- Sits inside a square tube beam, round a post, and carries the beam's load to a pin through that post.
- Datum: the beam's underside, on the post's axis. The beam's top wall starts 57.15 mm up, and it is 50.8 mm wide inside. The hole in its underside can be cut to suit.
- The post's shank is 22.2 mm across and enters from below. Under the shank is a 25.4 mm thread, which ends 13.5 mm above the datum, or 16.6 mm when the pin is out and the beam rests on the nuts.
- The 12.7 mm pin crosses 31.75 mm up.
- A nut on the post has a round collar, 32.2 mm across, that can rise 12.5 mm above the datum. The nut's hexagon, 44.45 mm across flats, then touches the underside, which must be flat there.
- Load: 21.9 kN down, or 11.9 kN up, either with 6.7 kN sideways, along the beam.
- The part is welded in place. Wet and salty surroundings.
- Four to a kit, at 1,000 kits a year.

The sleeve has to grip the pin close to the post, or the pin bends. A bore of 23 mm leaves 0.4 mm round the shank. With an outside of 41.275 mm the wall is 9.1 mm thick, and the pin's bending arm is only 10.5 mm.

It is turned from S355 bar, which welds to the beam. At 57.15 mm long it reaches the top wall, so the beam's weight can bear on its end. Lift loads the weld: 11.9 kN on a ring 2.5 mm deep is about 37 MPa. With the 6.7 kN sideways it is 13.7 kN, or about 42 MPa on average. That ring lies in a 2.5 mm bevel at the foot, flush with the underside, so that the nut can close flat against it.

The lower 17 mm is opened to 33 mm for the nut's collar and the post's thread. A cone 3.5 mm high leads from there into the bore and guides the post. The 13.5 mm cross hole is drilled after welding, in line with the beam.

CAD program (FreeCAD, mm):

```python
"""Sleeve."""

import FreeCAD as App
import Part
from FreeCAD import Vector

TUBE = 63.5
WALL = 6.35
POST_HOLE, RELEASE_HOLE = 23, 13.5  # for the post's shank and the 1/2 in release pin
SLEEVE_D, SLEEVE_L, WELD_BEVEL = 41.275, TUBE - WALL, 2.5
SOCKET_D = 33
SOCKET_H = 17
SLEEVE_LEAD = 3.5

outer, socket, bore = SLEEVE_D / 2, SOCKET_D / 2, POST_HOLE / 2
profile = [
    (socket, 0), (outer - WELD_BEVEL, 0), (outer, WELD_BEVEL), (outer, SLEEVE_L), (bore, SLEEVE_L),
    (bore, SOCKET_H + SLEEVE_LEAD), (bore + SLEEVE_LEAD, SOCKET_H), (socket, SOCKET_H),
]
wire = Part.makePolygon([Vector(x, 0, z) for x, z in profile + profile[:1]])
sleeve = Part.Face(wire).revolve(Vector(0, 0, 0), Vector(0, 0, 1), 360)
release_hole = Part.makeCylinder(
    RELEASE_HOLE / 2, 2 * SLEEVE_D, Vector(0, -SLEEVE_D, TUBE / 2), Vector(0, 1, 0)
)

result = sleeve.cut(release_hole)
Part.show(result)
```
